Design the piece that joins a swivel castor to each bottom corner of a welded equipment frame.

- Datum: the castor's swivel axis.
- Frame: two 30 mm square steel tubes, 1.5 mm wall, meet at the corner. Their outer faces lie 44 mm from the axis, their inner faces 14 mm.
- Castor: top plate 66 mm square and 3 mm thick, four M6 bolts on a 50 mm square, fitted from below. The castor must be replaceable.
- Load: up to 1,470 N when the loaded cart rocks on two castors. The wheel touches the floor up to 26 mm from the axis, in any direction.
- Nothing may stand outside the frame's outer faces.
- Indoor laboratory, pushed over door sills.
- 240 a year.

Three of the four bolts come up under the tubes, where no nut can be reached. The threads must therefore be in the pad itself.

I use an 8 mm S235 plate, laser-cut, tapped M6 on the 50 mm square and welded to both tubes. A 10 mm bolt through the 3 mm castor plate then has 7 mm of thread, more than its own diameter, and stops short of the tube.

The plate is 76 mm square with 5 mm corners. It covers the castor's 66 mm plate and stays 6 mm inside the frame's outer faces, which leaves a ledge for the weld.

Turned straight inward, the wheel stands 14 + 26 = 40 mm inside the tube's edge. That gives 1,470 x 40 = 58.8 N·m on a section of 76 x 8² / 6 = 811 mm³, or 73 MPa. Turned toward the middle of the cart it gives about 93 MPa. The yield is 235.

The pad is powder coated with the frame, its threads plugged.

CAD program (OpenSCAD, mm):

```openscad
// Castor pad.

$fn = 96;

SIDES = [-1, 1];
CASTOR_BOLTS = 50;
PAD = 76;
PAD_T = 8;
PAD_R = 5;
BOLT_D = 6;
eps = 0.01;

function corners(length, width) =
    [for (sx = SIDES, sy = SIDES) [sx * length / 2, sy * width / 2]];

module bore(d, z0, z1) {
    translate([0, 0, z0 - eps])
        cylinder(d = d, h = z1 - z0 + 2 * eps);
}

module holes(d, places, z0, z1) {
    for (p = places)
        translate(p) bore(d, z0, z1);
}

module pad() {
    difference() {
        linear_extrude(PAD_T)
            offset(r = PAD_R)
                square(PAD - 2 * PAD_R, center = true);
        holes(BOLT_D, corners(CASTOR_BOLTS, CASTOR_BOLTS), 0, PAD_T);
    }
}

pad();
```
